A micro servo needs a cover over its gears that also fixes it to the user's structure by two M2 screws 27.6 mm apart, centred on the gear pin, with its joint face level with the structure. Taking that pin's axis and the joint face (22.8 × 11.4 mm) as datum, it encloses wheels of 9.63 mm on the pin up to 0.45, 9.74 mm on the output axis at −5.85 from 0.65 to 1.35, 9.47 mm on the pin up to 2.75 with a 3.75 mm pinion up to 5.9, 9.15 mm on the output up to 5.4, and the motor's 2.57 mm pinion at 5.7 up to 0.95; a lip of the case below, 21.1 × 9.7 mm and 0.5 mm high, cut away to 1.3 mm radius round each case screw, enters and locates it; it holds a 7 mm bearing from 6.5 to 8.5 (82 N) and the 1.17 mm pin's end at 8.5 (47 N). The output wheel's 28° lug (to radius 4.57, opposite the pin at neutral), from 5.4 to 6.4, must be stopped between 90° and 105° (the end of the potentiometer's track) each side of neutral at 0.265 N m, a 4.7 mm spline passes out, the arm sweeps above 9.9, four 1.0 mm screws enter 3.75 mm at ±10.35, ±4.65, a 6.1 × 10.2 × 0.1 mm label lies flush in the top at 6.95, and 200,000 are needed a year.

Every seat opens toward the joint, so one core can form them all and draw out. That suits injection moulding, and PA6-GF30 gives the stiffness the bearing needs.

The bearing slides into a 7.03 mm bore under a shoulder, which takes any pull on the spline. The hole above is 4.85 mm and passes the spline. The pin's 1.2 mm socket ends under a small boss whose top stays 0.4 mm below the arm.

Side walls are about 0.8 mm, and the 21.2 × 9.8 mm opening between them fits over the lip with 0.05 mm a side. The two lowest wheels are too wide for that, so round pockets give them 0.15 mm of clearance and leave 0.67 mm of side wall and 0.52 mm of end wall at the thinnest.

Two 30° ribs stop the lug at 100°. They meet it over 0.9 × 1.0 mm at 4.07 mm radius: 65 N, or 72 MPa. The ears are 1.4 mm thick with 2.2 mm holes, each with a flared slot. The screws form their threads in 0.8 mm pilot holes.

CAD program (CadQuery, mm):

```python
"""Top cover. Z runs up from the servo's base: the joint face is z = 15.8 (UPPER_SEAM), and the case's other joint, below it, is z = 5.6. The gear pin's axis is x = y = 0."""

import math
import cadquery as cq

LENGTH, WIDTH = 23.0, 11.6  # at the lower seam, where the case is largest
LOWER_SEAM, UPPER_SEAM, FLAT_TOP = 5.6, 15.8, 20.7
DRAFT = 0.55
SLOPE = math.tan(math.radians(DRAFT))
CORNER, RIM, TOP_ROUND = 0.4, 0.3, 0.2  # chamfers of the four upright edges; a margin for picking edges; radius round the flat top
LEAD_IN, EDGE = 0.3, 0.15  # chamfers of shaft ends and seats; and of their mates, where the wall is too thin for more
FLOOR = 0.8
CEILING = FLAT_TOP - FLOOR
GEAR_ROOM_L, GEAR_ROOM_W = 21.2, 9.8  # inside the top cover
DECK_TOP = 15.4
CENTRES = 5.85
OUTPUT_X, PIN_X = -CENTRES, 0.0
MOTOR_X = 5.7
EAR_SPAN, EAR_T, EAR_CORNER = 31.5, 1.4, 0.9
EAR_PITCH, EAR_HOLE = 27.6, 2.2
EAR_SLOT, EAR_MOUTH, EAR_FLARE = 1.1, 2.2, 0.55
TURRET_D, TURRET_DRAFT, SHOULDER, TURRET_ROUND = 11.4, 2, 24.4, 0.25  # at its foot it runs out into the sides and the end of the case
RING_D, RING_TOP, SHAFT_HOLE = 8.8, 25.0, 4.85
LOBE_D, LOBE_BLEND, BOSS_D, BOSS_TOP = 6.3, 0.8, 2.1, 25.3
TURRET_ROOM_D, LOBE_ROOM_D, LOBE_CEILING = 9.4, 4.4, 21.85
SOCKET_D, CORING_TOP, RELIEF_D, RELIEF = 2.5, 23.6, 5.6, 0.1
LABEL_L, LABEL_W, LABEL_T, LABEL_CORNER, LABEL_X = 6.1, 10.2, 0.1, 0.5, 6.95  # it lies flush in a recess
SCREW_X, SCREW_Y = 10.35, 4.65
SCREWS = [(i * SCREW_X, j * SCREW_Y) for i in (-1, 1) for j in (-1, 1)]
SCREW_HOLE = 1.1
PILOT_D = 0.8
PILOT_DEPTH = 4.3
POST_D = 2.5
RUNNING_PLAY, PIN_BORE, PIN_L, PIN_FOOT = 0.03, 1.2, 11.0, 13.3
PIN_END_PLAY = 0.2
WHEEL_GAP, END_PLAY = 0.2, 0.15  # between the faces of two wheels; between a gear and the case


def involute(angle):
    return math.tan(angle) - angle


def stage(module, pinion, wheel, centres, degrees=20, shift=0.42, backlash=0.04):
    """A pinion shifted against undercut, and the wheel that meets it at that centre distance. The backlash comes off the wheel."""
    pressure = math.radians(degrees)
    working = math.acos(module * (pinion + wheel) / 2 * math.cos(pressure) / centres)
    both = (pinion + wheel) * (involute(working) - involute(pressure)) / (2 * math.tan(pressure))
    # Each gear: module, teeth, pressure, shift, thinning
    return (module, pinion, pressure, shift, 0), (module, wheel, pressure, round(both - shift, 3), backlash)


STAGES = [stage(0.2, 10, 47, MOTOR_X - PIN_X), stage(0.2, 11, 47, CENTRES), stage(0.25, 10, 37, CENTRES, shift=0.46),
          stage(0.3, 10, 29, CENTRES, degrees=25, shift=0.25, backlash=0.035)]
FIRST_FACE, SECOND_FACE, THIRD_FACE, OUTPUT_FACE = 0.7, 0.7, 1.2, 2.3
FIRST_Z = DECK_TOP + END_PLAY
SECOND_Z = FIRST_Z + FIRST_FACE + WHEEL_GAP
THIRD_Z = SECOND_Z + SECOND_FACE + WHEEL_GAP
SECOND_H = THIRD_Z + THIRD_FACE + WHEEL_GAP - SECOND_Z
WASHER_T = 0.15
WHEEL_Z = SECOND_Z + SECOND_H + WASHER_T
BEARING_D = 7.0
BEARING_H = 2.0
BEARING_Z = 22.3
BEARING_SEAT = BEARING_D + RUNNING_PLAY
TRAVEL, OVERTRAVEL = 90, 10  # to each side of neutral
LUG_HALF, STOP_SPAN = 14, 30  # degrees
STOP_Z = WHEEL_Z + OUTPUT_FACE + RELIEF


def polar(radius, degrees):
    return radius * math.cos(math.radians(degrees)), radius * math.sin(math.radians(degrees))


def tip_radius(gear):
    module, teeth, _, shift, _ = gear
    return module * (teeth / 2 + 1 + shift)


def sector(x, z, inner, outer, start, end, height):
    """A sector of a ring, drafted on all sides, that narrows from z to z + height."""
    middle = (start + end) / 2
    body = cq.Workplane("XY", origin=(x, 0, z))
    for rise, inset in ((0, 0), (height, abs(height) * SLOPE)):
        far, near = outer - inset, inner + inset
        far_turn = math.degrees(math.asin(inset / far))
        near_turn = math.degrees(math.asin(inset / near))
        body = (
            body.workplane(offset=rise)
            .moveTo(*polar(far, start + far_turn))
            .threePointArc(polar(far, middle), polar(far, end - far_turn))
            .lineTo(*polar(near, end - near_turn))
            .threePointArc(polar(near, middle), polar(near, start + near_turn))
            .close()
        )
    return body.loft(ruled=True)


def case_plan(z):
    """The outside of the case at that height."""
    lean = abs(z - LOWER_SEAM) * SLOPE
    plan = cq.Sketch().rect(LENGTH - 2 * lean, WIDTH - 2 * lean).vertices().chamfer(CORNER)
    return cq.Workplane("XY", origin=(0, 0, z)).placeSketch(plan)


def room_plan(z, length, width):
    """The inside of the case, between the four screw posts."""
    plan = cq.Sketch().rect(length, width).push(SCREWS).circle(POST_D / 2, mode="s")
    return cq.Workplane("XY", origin=(0, 0, z)).placeSketch(plan)


def top_skin():
    """The outside of the top cover: turret and lobe, box, ears, ring and boss, and the label's recess."""
    turret_foot = FLAT_TOP - 2 * TOP_ROUND
    box = case_plan(UPPER_SEAM).extrude(FLAT_TOP - UPPER_SEAM, taper=DRAFT).faces(">Z").edges().fillet(TOP_ROUND)

    lobe = (
        cq.Workplane("XY", origin=((OUTPUT_X + PIN_X) / 2, 0, turret_foot))
        .slot2D(CENTRES + LOBE_D, LOBE_D)
        .extrude(SHOULDER - turret_foot, taper=TURRET_DRAFT)
    )
    upright = cq.selectors.BoxSelector(
        ((OUTPUT_X + PIN_X) / 2, -WIDTH, turret_foot + RIM), (PIN_X - RIM, WIDTH, SHOULDER - RIM)
    )
    skin = (
        cq.Workplane("XY", origin=(OUTPUT_X, 0, turret_foot))
        .circle(TURRET_D / 2)
        .extrude(SHOULDER - turret_foot, taper=TURRET_DRAFT)
        .union(lobe)
        .edges(upright)
        .fillet(LOBE_BLEND)
        .faces(">Z")
        .edges()
        .fillet(TURRET_ROUND)
        .intersect(case_plan(UPPER_SEAM).extrude(RING_TOP - UPPER_SEAM, taper=DRAFT))
        .union(box)
    )

    ears = cq.Sketch().rect(EAR_SPAN, WIDTH - 2 * (UPPER_SEAM - LOWER_SEAM) * SLOPE).vertices().chamfer(EAR_CORNER)
    skin = skin.union(cq.Workplane("XY", origin=(0, 0, UPPER_SEAM)).placeSketch(ears).extrude(EAR_T, taper=DRAFT))
    tip = (EAR_SPAN - EAR_PITCH) / 2
    side = [(0, EAR_SLOT / 2), (tip - EAR_FLARE, EAR_SLOT / 2), (tip, EAR_MOUTH / 2)]
    slot = (
        cq.Workplane("XY", origin=(EAR_PITCH / 2, 0, UPPER_SEAM))
        .polyline([(x, -y) for x, y in side] + side[::-1])
        .close()
        .extrude(EAR_T)
        .union(cq.Workplane("XY", origin=(EAR_PITCH / 2, 0, UPPER_SEAM)).circle(EAR_HOLE / 2).extrude(EAR_T))
    )
    skin = skin.cut(slot).cut(slot.rotate((0, 0, 0), (0, 0, 1), 180))

    for x, diameter, top in ((OUTPUT_X, RING_D, RING_TOP), (PIN_X, BOSS_D, BOSS_TOP)):
        skin = skin.union(
            cq.Workplane("XY", origin=(x, 0, SHOULDER))
            .circle(diameter / 2)
            .extrude(top - SHOULDER, taper=2 * DRAFT)
            .faces(">Z")
            .edges()
            .fillet(TURRET_ROUND / 2)
        )

    label = (
        cq.Workplane("XY", origin=(LABEL_X, 0, FLAT_TOP))
        .rect(LABEL_L + 2 * RELIEF, LABEL_W + 2 * RELIEF)
        .extrude(-LABEL_T)
        .edges("|Z")
        .fillet(LABEL_CORNER + RELIEF)
    )
    return skin.cut(label)


stop = 180 - TRAVEL - OVERTRAVEL - LUG_HALF
cover = top_skin().cut(room_plan(UPPER_SEAM, GEAR_ROOM_L, GEAR_ROOM_W).extrude(CEILING - UPPER_SEAM, taper=DRAFT))

# Room for the first two wheels in the walls
for x, (pinion, wheel), top in ((PIN_X, STAGES[0], SECOND_Z), (OUTPUT_X, STAGES[1], THIRD_Z)):
    cover = cover.cut(
        cq.Workplane("XY", origin=(x, 0, UPPER_SEAM))
        .circle(tip_radius(wheel) + END_PLAY)
        .extrude(top + END_PLAY - UPPER_SEAM)
    )

# Rooms for the output wheel and the last pinion
cover = cover.cut(
    cq.Workplane("XY", origin=(OUTPUT_X, 0, CEILING))
    .circle(TURRET_ROOM_D / 2)
    .extrude(BEARING_Z - CEILING, taper=DRAFT)
)
cover = cover.cut(
    cq.Workplane("XY", origin=((OUTPUT_X + PIN_X) / 2, 0, CEILING))
    .slot2D(CENTRES + LOBE_ROOM_D, LOBE_ROOM_D)
    .extrude(LOBE_CEILING - CEILING, taper=DRAFT)
)

# Seat of the MR74 bearing, its shoulder clear of the inner ring, and the hole for the spline
seat, shoulder = BEARING_SEAT / 2, BEARING_Z + BEARING_H
cover = cover.cut(
    cq.Workplane("XZ", origin=(OUTPUT_X, 0, 0))
    .polyline([(0, BEARING_Z), (seat + LEAD_IN, BEARING_Z), (seat, BEARING_Z + LEAD_IN), (seat, shoulder), (RELIEF_D / 2, shoulder),
               (SHAFT_HOLE / 2, shoulder + EDGE), (SHAFT_HOLE / 2, RING_TOP), (0, RING_TOP)])
    .close()
    .revolve(360, (0, 0, 0), (0, 1, 0))
)

# The two stop ribs, and between them a pad that backs the pin's socket
for start, span, end in ((stop - STOP_SPAN, STOP_SPAN, STOP_Z), (-stop, STOP_SPAN, STOP_Z), (-stop + 1, 2 * stop - 2, LOBE_CEILING)):
    cover = cover.union(
        sector(OUTPUT_X, BEARING_Z + LEAD_IN, seat + RELIEF / 2, TURRET_ROOM_D / 2 + RELIEF, start, start + span,
               end - BEARING_Z - LEAD_IN)
    )

# The pin's socket, and the coring round it
cover = cover.cut(
    sector(PIN_X, LOBE_CEILING, SOCKET_D / 2, LOBE_ROOM_D / 2 - 0.05, -110, 110, CORING_TOP - LOBE_CEILING)
)
cover = (
    cover.copyWorkplane(cq.Workplane(cq.Plane((PIN_X, 0, LOBE_CEILING), (1, 0, 0), (0, 0, -1))))
    .pushPoints([(0, 0)])
    .cskHole(PIN_BORE, PIN_BORE + 2 * LEAD_IN, 90, PIN_FOOT + PIN_L + PIN_END_PLAY - LOBE_CEILING)
)
cover = (
    cover.copyWorkplane(cq.Workplane(cq.Plane((0, 0, UPPER_SEAM), (1, 0, 0), (0, 0, -1))))
    .pushPoints(SCREWS)
    .cskHole(PILOT_D, SCREW_HOLE, 60, PILOT_DEPTH)
)

result = cover
```
